Two pivot pins, one on each side, carry the tilting head of a ball launcher. One design must serve both sides: 6,000 a year.

Measured outward from the head plate's outer face:

- Plate: 3 mm thick on the right, 4 mm on the left, with a 10.2 mm hole. The pin is fixed from inside.
- Bearing, 10 mm bore, 8 mm wide: from 12.5 on the right, from 11.5 on the left. A 1 mm washer fills the difference, inboard on the right and outboard on the left.
- Right side only: a gear with a 14.2 mm bore surrounds the pin from 0 to 9.5.
- Left side only: the outer end carries a 6 x 3 mm magnet for an angle sensor, whose board stands at 26.5.

Load is about 70 N at the bearing as each ball is thrown. A knock must not pull the pin out of it. Outdoor air.

Round all over and made in thousands, this is bar work. 303 stainless cuts freely and needs no plating that would upset the bearing fit. A 14 mm shoulder, 11.5 mm long, centres the gear and sets the bearing's place. Beyond it the journal is 9.98 mm.

Bending is slight: 70 N acting 5 mm away gives about 4 MPa in the 9.48 mm relief at the shoulder, and much the same at the plate. A groove for a standard 10 mm circlip starts at 20.5 mm, just past bearing and washer on either side, so the pin can't leave its bearing.

The spigot into the plate is 2.5 mm long, shorter than the thinner plate, so an M5 screw and washer clamp the plate and not the spigot. The outer end has a 6.1 mm pocket, 3 mm deep, for the magnet. The right-hand pin has it too, unused, which keeps one part number.

The model, in CadQuery:

```python
"""Trunnion. ."""

import cadquery as cq

SLIP = 0.02
SIDES = (1, -1)  # right (+x), left
TOWER_X = 58
CHEEK_X = 42.5
CHEEK_T = {1: 3, -1: 4}
OUTSIDE = {side: CHEEK_X + CHEEK_T[side] for side in SIDES}
TRUNNION, END_PLAY = (14, 10 - SLIP, 23), CHEEK_T[-1] - CHEEK_T[1]  # shoulder, journal, length from the cheek; a wave washer fills the play on the right, a shim on the left
BEARING = (10, 26, 8)  # 6000
CIRCLIP_GROOVE = (9.6, 1.1)
MAGNET = (6, 3)

TRUNNION_PILOT, TRUNNION_SHOULDER, TRUNNION_THREAD, LEAD_IN, RELIEF = 2.5, TOWER_X - OUTSIDE[-1], (5, 12), 0.5, (1.1, 0.25)
CIRCLIP_END = TRUNNION_SHOULDER + BEARING[2] + END_PLAY + CIRCLIP_GROOVE[1]  # the groove's far flank, from the cheek

shoulder, journal, length = TRUNNION[0] / 2, TRUNNION[1] / 2, TRUNNION[2]
groove, start = CIRCLIP_GROOVE[0] / 2, CIRCLIP_END - CIRCLIP_GROOVE[1]

trunnion = (
    cq.Workplane("XZ")
    .polyline([
        (0, -TRUNNION_PILOT), (journal - LEAD_IN, -TRUNNION_PILOT), (journal, LEAD_IN - TRUNNION_PILOT), (journal, 0), (shoulder, 0), (shoulder, TRUNNION_SHOULDER),
        (journal - RELIEF[1], TRUNNION_SHOULDER), (journal - RELIEF[1], TRUNNION_SHOULDER + RELIEF[0]), (journal, TRUNNION_SHOULDER + RELIEF[0]),
        (journal, start), (groove, start), (groove, CIRCLIP_END), (journal, CIRCLIP_END),
        (journal, length - LEAD_IN), (journal - LEAD_IN, length), (0, length),
    ])
    .close()
    .revolve(360, (0, 0), (0, 1))
    .faces("<Z").workplane(centerOption="ProjectedOrigin", origin=(0, 0, 0))
    .hole(TRUNNION_THREAD[0], TRUNNION_THREAD[1])  # M5
    .faces(">Z").workplane(centerOption="ProjectedOrigin", origin=(0, 0, 0))
    .hole(MAGNET[0] + 0.1, MAGNET[1])  # for the angle sensor's magnet
)

result = trunnion
```
